The left aileron of a 3.6 m unmanned aircraft fills an opening 733 mm long in the outer wing and swings 20° up and down. From the opening's inboard end, pinned hinges with 4.7 mm shanks sit at 26, 251, 476 and 701 mm, and a 3 mm thick control horn enters from below at 115.5 mm, its 22.8 mm wide tab square to the upper face and passing the underside 9 to 33 mm behind the hinge line; the hinge line lies 3.5 mm behind the wing's rear spar, 10 mm above the flat underside and 70 mm ahead of the trailing edge, and just behind it the wing is 22.7 mm thick inboard and 21.8 mm outboard. Air loads ask for about 0.5 N m at cruise, the servo can push with 2 N m, and 150 are built a year for outdoor use.

The wing's thickness changes by only 0.9 mm along the opening. One constant section, 22.3 mm thick, therefore stays within about half a millimetre of it at the front. Farther aft the flat upper face lies up to 0.9 mm below the wing's curved one, at the inboard end. That is a small step, and the aileron can be a straight strip shaped in one pass. Solid cedar weighs about 230 g here and needs no ribs or skins.

The front is bevelled to a ridge on the hinge line. The flanks fall back at 31° below and 26° above, more than the 20° of travel, so the gap to the spar never closes. The trailing edge is 2.2 mm thick.

The strip is 728 mm long and leaves 2 mm inboard and 3 mm at the tip. The hinge holes are 4.8 mm across and 24 mm deep. The horn's slot, 3.2 mm wide, stops 3 mm under the upper face, which stays whole.

The model, in CadQuery:

```python
"""Left aileron. x runs outboard from the outer wing's root, and the opening's inboard end lies at x = 334; y runs aft and z up from the hinge line."""

import math
import cadquery as cq

SEAM = 0.15  # bond line between two skins
SLOT = 0.2  # play of a tenon in its slot
CHORD, TIP_CHORD = 410, 318
PANEL_L = 1067  # outer panel up to its tip
UPPER_ARCS = ((10, 52), (750, 1), (60, 12), (140, 11), (324, 14), (656, 10))  # from the leading edge; one more arc runs to the trailing edge
LOWER_ARCS = ((600, 4), (170, 7), (40, 6), (750, 1), (7, 72))  # from the flat underside forward
EDGE_THICK = 2.5
AILERON_X, AILERON_Y, AILERON_Z = (336, 1064), 340, 10  # ends on the panel; hinge line
AILERON_HINGES = (360, 585, 810, 1035)
AILERON_BAY = (430, 230)  # middle of the servo cover
BEVEL, SURFACE_EDGE, HINGE_D, HINGE_L = 6, 1.6, 4.7, 22
ARM_Z = 14
ARM_T = 3
COVER_SHIFT = 4
HORN_SLOT, HORN_FLOOR = (9, 35), 3


def sin(degrees):
    return math.sin(math.radians(degrees))


def cos(degrees):
    return math.cos(math.radians(degrees))


def tangent_arcs(start, heading, turns):
    """Arcs that turn clockwise one after the other, each as (centre, radius, first heading, last heading)."""
    arcs, at = [], cq.Vector(start)
    for radius, turn in turns:
        arcs.append((at - cq.Vector(-sin(heading), cos(heading)) * radius, radius, heading, heading - turn))
        at, heading = arc_end(arcs[-1]), heading - turn
    return arcs


def arc_end(arc):
    centre, radius, _, last = arc
    return centre + cq.Vector(-sin(last), cos(last)) * radius


NOSE = arc_end(tangent_arcs((0, 0), 180, LOWER_ARCS)[-1])  # the leading edge, seen from where the underside turns flat


def wing_arcs(chord):
    """The upper side of the aerofoil; a smaller chord shrinks it towards the trailing edge."""
    arcs = tangent_arcs((0, NOSE.y + SEAM), 90, UPPER_ARCS)
    start, heading = arc_end(arcs[-1]), arcs[-1][3]
    rest = cq.Vector(CHORD, EDGE_THICK) - start
    turn = 2 * (heading - math.degrees(math.atan2(rest.y, rest.x)))
    arcs += tangent_arcs(start, heading, [(rest.Length / 2 / sin(turn / 2), turn)])
    edge, share = cq.Vector(CHORD, 0), chord / CHORD
    return [(edge + (centre - edge) * share, radius * share, first, last) for centre, radius, first, last in arcs]


def wing_z(chord, y):
    """Height of the upper side at y."""
    centre, radius, *_ = next(arc for arc in wing_arcs(chord) if arc_end(arc).x >= y)
    return centre.y + math.sqrt(radius ** 2 - (y - centre.x) ** 2)


def panel_chord(x):
    return CHORD + (TIP_CHORD - CHORD) * x / PANEL_L


def surface_section():
    chord, low, high = CHORD - AILERON_Y, -AILERON_Z, wing_z(panel_chord(sum(AILERON_X) / 2), AILERON_Y + BEVEL) - AILERON_Z
    return [(0, 0), (BEVEL, low), (chord, low), (chord, low + SURFACE_EDGE + 0.6), (BEVEL, high)]


def surface_back():
    """The frame on a surface's upper flank, with z into the wood; the horn's slot ends just short of it."""
    (y0, z0), (y1, z1) = surface_section()[:2:-1]
    return cq.Plane(origin=(0, y0, z0), xDir=(-1, 0, 0), normal=(0, z1 - z0, y0 - y1))


horn_slot_y = sum(HORN_SLOT) / 2 - 1
horn_x = AILERON_BAY[0] + COVER_SHIFT + ARM_Z + ARM_T / 2

strip = (
    cq.Workplane("YZ", origin=(AILERON_X[0], 0, 0))
    .polyline(surface_section())
    .close()
    .extrude(AILERON_X[1] - AILERON_X[0])
)
hinge_holes = (
    cq.Workplane("XZ")
    .pushPoints([(x, 0) for x in AILERON_HINGES])
    .circle(HINGE_D / 2 + 0.05)
    .extrude(-HINGE_L - 2)
)
horn_slot = (
    cq.Workplane(surface_back())
    .workplane(offset=HORN_FLOOR)
    .center(-horn_x, horn_slot_y)
    .slot2D(HORN_SLOT[1] - HORN_SLOT[0], ARM_T + SLOT, 90)
    .extrude(25)
)

result = strip.cut(hinge_holes).cut(horn_slot)
```
